This left half of a grabber's forked head, closed by a right half on the mid-plane, carries two jaws on 3 mm rivets 49 mm apart; from the middle of the line between them, x rearward and y up, a 13 mm square tube starts at x = 92 and has a 6 mm cross hole at (115, -2.2). The jaw eyes are 9.2 mm across and 12.6 mm wide, and their tails reach 6.1 mm off the mid-plane; between them a 3.4 mm thick slider, with an 8 mm high nose on the axis and a 7.2 mm high rod centred at y = 1.5, moves back 15 mm from rest, where its shoulder stops at x = 36.5, against a 10.2 mm spring seated at x = 72. The rope pulls with 98 N, the jaws carry 10 N some 70 mm ahead or 23 N along the shaft, jars up to 85 mm must enter, and 200,000 a year are needed for outdoor use.

The shell is injection moulded in ABS with 2 mm walls, and the closed head is 17 mm wide. The fork's ears stand outside the jaw eyes with 0.2 mm of play on each side, and the throat between them is cut to a 37 mm radius so that round things can sit deep.

Two cross walls do the inside work. The front one guides the slider's nose and stops its shoulder at rest, with a short rib behind it as a brace. The rear one seats the spring and guides the rod. Both leave the slider 0.2 mm all round.

The tube lies in the shell for 35 mm, to take the bending. A 5.8 mm boss enters its cross hole and takes the closing screw. Together with the right half, it holds the head against the rope's 98 N one way and the 23 N pull the other. Two 2.2 mm pegs set the halves to each other.

CAD program (CadQuery, mm):

```python
"""Left head shell."""

import math
from itertools import accumulate
import cadquery as cq

DRAFT, PIN_DRAFT, SHUT_OFF = 1, 0.6, 3  # degrees: on walls, on pins and in seats, and where a mould's halves shut on each other
WALL, PLAY = 2, 0.2
ROUND_OVER = [(1 - (1 - k / 14) ** 2, (k / 14) ** 3) for k in range(15)]  # an edge: share of the height, share of the way from rim to flat side
RUN_D = 3.2
PILOT_D = 2.3
BOSS_D = 5.8
TUBE, TUBE_R = 13, 3
TUBE_WALL = 1.2
BOSS_MEET = 5
SEAT_PLAY, SEAT_NIP = 0.1, 0.07  # a shell's seat is a little wider than the tube and a little shallower, so that the screws clamp it
HEAD_EDGE = [(-10, 37.5), (2.5, 32.5), (13.5, 25.5), (24.5, 18.5), (34.5, 13.5), (45.5, 10.5), (60, 9.5), (90, 8.8), (128, 8.3)]
HEAD_L, HEAD_HALF, HEAD_ROUND = 127.5, 8.5, 5
PIVOT_Y, EAR_R, EAR_ANGLE = 24.5, 4.8, 42
CROTCH_X, CROTCH_R = -33.5, 37
GUIDE_X, SEAT_X, HEAD_TUBE_X = 36.5, 72, 92
HEAD_SCREW = (115, -2.2)  # its boss crosses the tube under the rope
BRACE, BRACE_Y = (4, 1.2), 7.9  # a rib behind the wall that stops the slider
PEGS, PEG_D, PEG_H, PEG_BOSS_D = [(36.5, -9), (74.5, -5.3)], 2.2, 2, 4.6  # set the shells to each other
SLIDER_T = 3.4
SLIDER_NOSE = 8
ROD_Y = 1.5
ROD_H = 7.2
SHOULDER_H = 11
BORE, BORE_R = TUBE - 2 * TUBE_WALL, TUBE_R - TUBE_WALL
LEAN, PIN_LEAN, SHUT_LEAN = (math.tan(math.radians(angle)) for angle in (DRAFT, PIN_DRAFT, SHUT_OFF))
PIVOTS = [(0, PIVOT_Y), (0, -PIVOT_Y)]


def inward(points):
    """The way in from each corner of a counter-clockwise outline, to a line 1 mm inside it."""
    ways = [(b - a).normalized() for a, b in zip(points[-1:] + points, points + points[:1])]
    return [cq.Vector(0, 0, 1).cross(a + b) * (1 / (1 + a.dot(b))) for a, b in zip(ways, ways[1:])]


def half_body(runs, half, inset=0):
    """A flowing solid on Z = 0, from its rim up to its flat side. Each run of rows is a spline; lines join the runs, counter-clockwise."""
    rim, flat = ([cq.Vector(*row[k:k + 2]) for run in runs for row in run] for k in (0, 2))
    knots = [0, *accumulate((b - a).Length ** 0.5 for a, b in zip(rim, rim[1:]))]
    ends = [0, *accumulate(map(len, runs))]
    sections = []
    for rise, share in ROUND_OVER:
        points = [
            (r + n * inset) * (1 - share) + f * share + n * (rise * half * LEAN)
            for r, f, n in zip(rim, flat, inward(rim))
        ]
        points = [cq.Vector(p.x, p.y, rise * (half - inset)) for p in points]
        edges = []
        for a, b in zip(ends, ends[1:]):
            edges.append(cq.Edge.makeSpline(points[a:b], parameters=knots[a:b]))
            edges.append(cq.Edge.makeLine(points[b - 1], points[b % len(points)]))
        sections.append(cq.Wire.assembleEdges(edges))
    return cq.Workplane(obj=cq.Solid.makeLoft(sections))


def symmetric(edge, rounding):
    """The two runs of a body that is symmetric about X, from its upper edge."""
    return [[(x, -y, x, rounding - y) for x, y in edge], [(x, y, x, y - rounding) for x, y in reversed(edge)]]


def post(places, d, z0, z1, draft=DRAFT):
    """A round post or pocket from z0 that narrows toward z1, at each place."""
    height = abs(z1 - z0)
    cone = cq.Solid.makeCone(
        d / 2,
        d / 2 - height * math.tan(math.radians(draft)),
        height,
        cq.Vector(0, 0, z0),
        cq.Vector(0, 0, 1 if z1 > z0 else -1),
    )
    return cq.Workplane("XY").pushPoints(places).eachpoint(lambda loc: cone.moved(loc))


def span(x0, x1, lean):
    """A wide block from x0 to x1 on Z = 0, with ends that lean in toward the flat side."""
    high = HEAD_HALF + 1
    return (
        cq.Workplane("XZ")
        .polyline([
            (x0 - high * lean, -high),
            (x1 + high * lean, -high),
            (x1 - high * lean, high),
            (x0 + high * lean, high),
        ])
        .close()
        .extrude(50, both=True)
    )


def square_half(size, radius, x0, x1):
    """Half of a round-cornered square bar along X, on Z = 0, with draft."""
    half = size / 2
    top = half - half * LEAN
    return (
        cq.Workplane("YZ")
        .polyline([(-half, 0), (half, 0), (top, half), (-top, half)])
        .close()
        .extrude(2 * HEAD_L)
        .edges("|X and >Z")
        .fillet(radius)
        .intersect(span(x0, x1, LEAN))
    )


# Half of the fork, solid
high = HEAD_HALF + 1
ear_x = 25 * math.cos(math.radians(EAR_ANGLE))
ear_y = PIVOT_Y + 25 * math.sin(math.radians(EAR_ANGLE))
outline = [
    cq.Vector(x, y, 0)
    for x, y in (
        (CROTCH_X, -ear_y),
        (ear_x, -ear_y),
        (0, -PIVOT_Y),
        (CROTCH_X + 10, 0),
        (0, PIVOT_Y),
        (ear_x, ear_y),
        (CROTCH_X, ear_y),
    )
]
mouth = (
    cq.Workplane("XY", origin=(0, 0, high))
    .polyline(outline)
    .close()
    .workplane(offset=-high)
    .polyline([p + n * (high * SHUT_LEAN) for p, n in zip(outline, inward(outline))])
    .close()
    .loft(ruled=True)
    .union(post([(CROTCH_X, 0)], 2 * CROTCH_R, high, 0, SHUT_OFF))
    .cut(post(PIVOTS, 2 * EAR_R, 0, high, SHUT_OFF))
)
fork = (
    half_body(symmetric(HEAD_EDGE, HEAD_ROUND), HEAD_HALF)
    .cut(mouth)
    .intersect(span(CROTCH_X, HEAD_L, SHUT_LEAN))
)

# cross walls guide the slider and seat its spring
walls = (
    cq.Workplane("XY", origin=(0, 0, HEAD_HALF))
    .pushPoints([(GUIDE_X - WALL / 2, 0), (SEAT_X + WALL / 2, 0)])
    .rect(WALL, 4 * SHOULDER_H)
    .extrude(-HEAD_HALF, taper=DRAFT)
)
brace = (
    cq.Workplane("XY", origin=(GUIDE_X - WALL / 2, BRACE_Y, HEAD_HALF))
    .rect(BRACE[0] + WALL / 2, BRACE[1], centered=(False, True))
    .extrude(-HEAD_HALF, taper=DRAFT)
)
room = (
    half_body(symmetric(HEAD_EDGE, HEAD_ROUND), HEAD_HALF, WALL)
    .intersect(span(CROTCH_X, HEAD_TUBE_X - WALL, LEAN))
    .cut(walls)
    .cut(brace)
    .cut(post(PEGS, PEG_BOSS_D, HEAD_HALF, 0))
)

# the tube's seat and the bore ahead of it
shell = (
    fork.cut(room)
    .cut(square_half(TUBE + SEAT_PLAY, TUBE_R, HEAD_TUBE_X - PLAY, HEAD_L + 1).translate((0, 0, -SEAT_NIP)))
    .cut(square_half(BORE, BORE_R, HEAD_TUBE_X - 2 * WALL, HEAD_TUBE_X + 1))
)
for x, y, height in ((GUIDE_X, 0, SLIDER_NOSE), (SEAT_X, ROD_Y, ROD_H)):
    shell = shell.cut(
        cq.Workplane("XY", origin=(x, y, 0)).box(3 * WALL, height + 2 * PLAY, SLIDER_T + 2 * PLAY)
    )

# the boss takes the screw; its deep hole is as a mould's pin leaves it: PILOT_D at half its depth
pilot_floor = TUBE / 2 - PLAY
pilot_mouth_d = PILOT_D + (pilot_floor + BOSS_MEET) * PIN_LEAN
shell = (
    shell.union(post([HEAD_SCREW], BOSS_D, TUBE / 2 + 0.5, -BOSS_MEET))
    .cut(post([HEAD_SCREW], pilot_mouth_d, -BOSS_MEET, pilot_floor, PIN_DRAFT))
    .union(post(PEGS, PEG_D, 0, -PEG_H))
    .cut(cq.Workplane("XY").pushPoints(PIVOTS).circle(RUN_D / 2).extrude(high))
)

result = shell
```
